- Carries three free-swinging blades under a robotic mower at 2,600 rpm.
- Datum: spin axis, and the cutting plane z = 0, where the blades' undersides run.
- Blades: steel, 35 × 18 × 0.6 mm, about 3 g. The pivot is 9.9 mm from one end and 25.1 mm from the other. Outer corners must sweep a 190 mm circle. After hitting a stone a blade may fold right in.
- Pivot screws: M4, with a shoulder that ends at z 1 and a 6 mm shank above it. Owners change blades several times a season.
- Hub above: 36 mm flange at z 7, 13.9 mm spigot down to z 4, three M4 screws on a 26 mm circle.
- Shield above: underside at z 16.6, with a ring of 30.6 mm inner radius hanging down to z 10. Wet grass must not reach the shaft seal inside it.
- Drive torque 0.2 N m, peak 0.28. 60,000 a year.

The sweep fixes the pivots: √(95² − 9²) − 25.1 = 69.5 mm from the axis. A blade folded right in then reaches √(79.4² + 9²) = 79.9 mm, so I make the disc 80 mm in radius and it covers the blade.

Each blade pulls with 0.003 kg × 272² × 0.077 m = 17 N. That is little for PA6 with 30% glass, which also takes stones better than a brittle plastic. It is moulded, 3 mm thick.

- The rim steps down 2 mm, which stiffens the disc. Its underside is at z 2, with small pads down to z 1, so a blade touches only at its pivot.
- Owners would soon strip a thread in plastic. Brass inserts go in from below, in bosses that stay closed on top.
- A ring of 28.8 mm radius rises to z 14.5 inside the shield's ring. With about 2 mm between them, they form a labyrinth that grass has to climb.
- The central hole is 14.2 mm, so the hub's spigot centres the disc.

The part in build123d (millimetres):

```python
"""Disc."""

from functools import cache
from math import cos, radians, sin, tan
from build123d import *

CUT = Mode.SUBTRACT


def polar(r, count, start=0):
    return [(r * cos(radians(start + k * 360 / count)), r * sin(radians(start + k * 360 / count))) for k in range(count)]


BLADE_PIVOT = 69.5
BLADES = 3
DISC_R, DISC_Z, DISC_T, HUB_SCREWS = 80, 4, 3, polar(13, 3, 60)


def outline(points, plane=Plane.XY, grow=0):
    """A face through corners (u, v) or (u, v, radius), with its sides moved out by grow."""
    corners = [Vector(p[0], p[1]) for p in points]
    turn = 1 if sum(a.cross(b).Z for a, b in zip(corners, corners[1:] + corners[:1])) > 0 else -1
    ends, arcs = [], []
    for k, p in enumerate(points):
        come, go = (corners[k] - corners[k - 1]).normalized(), (corners[(k + 1) % len(points)] - corners[k]).normalized()
        out = (come + go).cross(Vector(0, 0, turn)) / (1 + come.dot(go))
        at, convex = corners[k] + out * grow, 1 if come.cross(go).Z * turn > 0 else -1
        r = max(p[2] + convex * grow, 0.2) if len(p) > 2 else 0
        run = r * tan(radians(come.get_angle(go)) / 2)
        ends.append((at - come * run, at + go * run))
        arcs.append([Edge.make_tangent_arc(ends[-1][0], come, ends[-1][1])] if r else [])
    sides = [[Edge.make_line(a[1], b[0])] if (a[1] - b[0]).length > 1e-6 else [] for a, b in zip(ends, ends[1:] + ends[:1])]
    face = Face(Wire([edge for arc, side in zip(arcs, sides) for edge in arc + side]))
    return plane * (face if face.normal_at().Z > 0 else -face)


def section(points):
    """A half section (r, z), to be revolved about z."""
    return outline(points, Plane.XZ)


def spun(points, places=((0, 0),)):
    """Round features of that half section, upright at each place."""
    solid = Solid.revolve(section(points), 360, Axis.Z)
    return [Pos(*place) * solid for place in places]


def pegs(places, d, z0, z1, draft=0):
    """Round bosses or core pins of diameter d at z0, which narrow toward z1."""
    return spun([(0, z0), (d / 2, z0), (d / 2 - abs(z1 - z0) * tan(radians(draft)), z1), (0, z1)], places)


BLADE_PAD = 1.0  # the disc's pads lie this far above the cutting plane


@cache
def make_disc():
    z0, z1 = DISC_Z, DISC_Z + DISC_T
    pivots = polar(BLADE_PIVOT, BLADES)
    with BuildPart() as disc:
        revolve(section([(7.1, z0), (50, z0), (58, z0 - 2), (DISC_R, z0 - 2), (DISC_R - 0.1, z1 - 2), (58.4, z1 - 2), (50.4, z1), (28.8, z1), (28.6, 14.5), (26.8, 14.5),
                         (26.6, z1), (7.1, z1)]), Axis.Z)
        add([*pegs(pivots, 11, z0, BLADE_PAD, 10), *pegs(pivots, 10.5, z0, BLADE_PAD + 10, 2)])
        add([*pegs(pivots, 4.95, 0, BLADE_PAD + 7.6), *pegs(HUB_SCREWS, 4.4, 0, 10)], mode=CUT)
    return disc.part


result = make_disc()
```
